- Four of these stand between a drone's body and its two skid tubes, and soften the landing.
- Datum: the skid tube's axis, which lies 7 mm above the ground.
- The tube is 10 mm across and must be held without fasteners, yet pull out for repair.
- The body's flat underside is 29 mm above the datum. Two M3 x 12 button screws enter it from below, 7.5 and 21 mm inboard of the tube. They are 13.7 mm long with their heads and take a straight 2 mm key.
- Each screw has a metal sleeve, 4.5 mm across, that takes its force. The sleeve's 6.5 mm flange holds 3 mm of leg against the body.
- Load: a 3.6 kg aircraft landing at 3 g puts about 26 N on each leg.
- Grass, grit, 0 to 40 °C.
- 1,600 a year.

Softness and grip point to a rubbery plastic. TPU stretches, recovers and resists scuffing, and 1,600 a year of one shape can carry a mould.

- **Tube grip:** the bore is 9.6 mm, so it stretches 4% over the 10 mm tube. The ring round it has a radius of 7 mm and just reaches the ground.
- **Struts:** a window splits the leg into two struts, 9 mm wide and roughly 3.5 mm thick. They can flex, and in plain compression carry 26 / 63 = 0.4 MPa.
- **Outer screw:** it sits above the window, which is almost 19 mm high there. The 13.7 mm screw and its sleeve go in from the side, and a 3.2 mm hole through the lower strut lets the key reach it.
- **Pad:** 3 mm thick, with 4.5 mm holes for the sleeves.
- **Mould:** the leg lies on its side, parted in its middle plane, with 0.6° of draft each way on its outline and window. The tube's bore is straight, and the soft leg strips off its short cores. One slide forms both screw holes, since they are parallel.

The model, in build123d:

```python
"""Leg. Flat, parted in its middle plane: x runs across the aircraft from its centre line, y is the height above the ground. The tube's axis is at x = 49, y = 7."""

from math import acos, sin, tan
from build123d import *

SOFT_DRAFT = 0.6
M3_CLEAR = 3.2
BOTTOM_Z = 38
LEG_POST_X = (28, 41.5)
DOUBLER_T = 2
SKID_X = 49
SKID_Z = 7
SKID_D = 10
SKID_BORE = SKID_D - 0.4  # the soft leg stretches over the tube
LEG_W, LEG_PAD = 9, 3
SLEEVE_D = 4.5
LEG_TOP = BOTTOM_Z - DOUBLER_T


def outline(corners, radius=0):
    """A face through corners (x, y) or (x, y, own radius)."""
    stops = []
    for a, b, c in zip(corners[-1:] + corners[:-1], corners, corners[1:] + corners[:1]):
        at, r = Vector(b[:2]), b[2] if len(b) > 2 else radius
        back, on = (Vector(a[:2]) - at).normalized(), (Vector(c[:2]) - at).normalized()
        half = acos(back.dot(on)) / 2
        stops.append((at + back * r / tan(half), at + (back + on).normalized() * (r / sin(half) - r), at + on * r / tan(half)) if r else (at,))
    edges = []
    for here, there in zip(stops, stops[1:] + stops[:1]):
        if len(here) == 3:
            edges.append(Edge.make_three_point_arc(*here))
        edges.append(Edge.make_line(here[-1], there[0]))
    face = Face(Wire(edges))
    return face if face.normal_at().Z > 0 else -face


pad = LEG_TOP - LEG_PAD
with BuildPart() as leg:
    with BuildSketch():
        add(outline([(24, LEG_TOP), (24, pad, 1), (31.5, pad), (31.5, 21.5, 2), (SKID_X - 5.6, SKID_Z - 4.1), (SKID_X + 6.7, SKID_Z + 1.8), (48.3, LEG_TOP, 1)]))
        with Locations((SKID_X, SKID_Z)):
            Circle(SKID_Z)
        add(outline([(35.3, pad), (35.3, 22.5), (41, 14), (49.8, 17), (45.6, pad)], 0.8), mode=Mode.SUBTRACT)
    extrude(amount=LEG_W / 2, both=True, taper=SOFT_DRAFT)
    with Locations((SKID_X, SKID_Z)):
        Hole(SKID_BORE / 2)
    with BuildSketch(Plane.XZ.offset(-LEG_TOP)):
        with Locations([(x, 0) for x in LEG_POST_X]):
            Circle(M3_CLEAR / 2)
    extrude(amount=LEG_TOP, mode=Mode.SUBTRACT)  # the outer hole runs on through the strut, for the key
    with BuildSketch(Plane.XZ.offset(-LEG_TOP)):
        with Locations([(x, 0) for x in LEG_POST_X]):
            Circle(SLEEVE_D / 2)
    extrude(amount=LEG_PAD + 0.5, mode=Mode.SUBTRACT)

result = leg.part
```
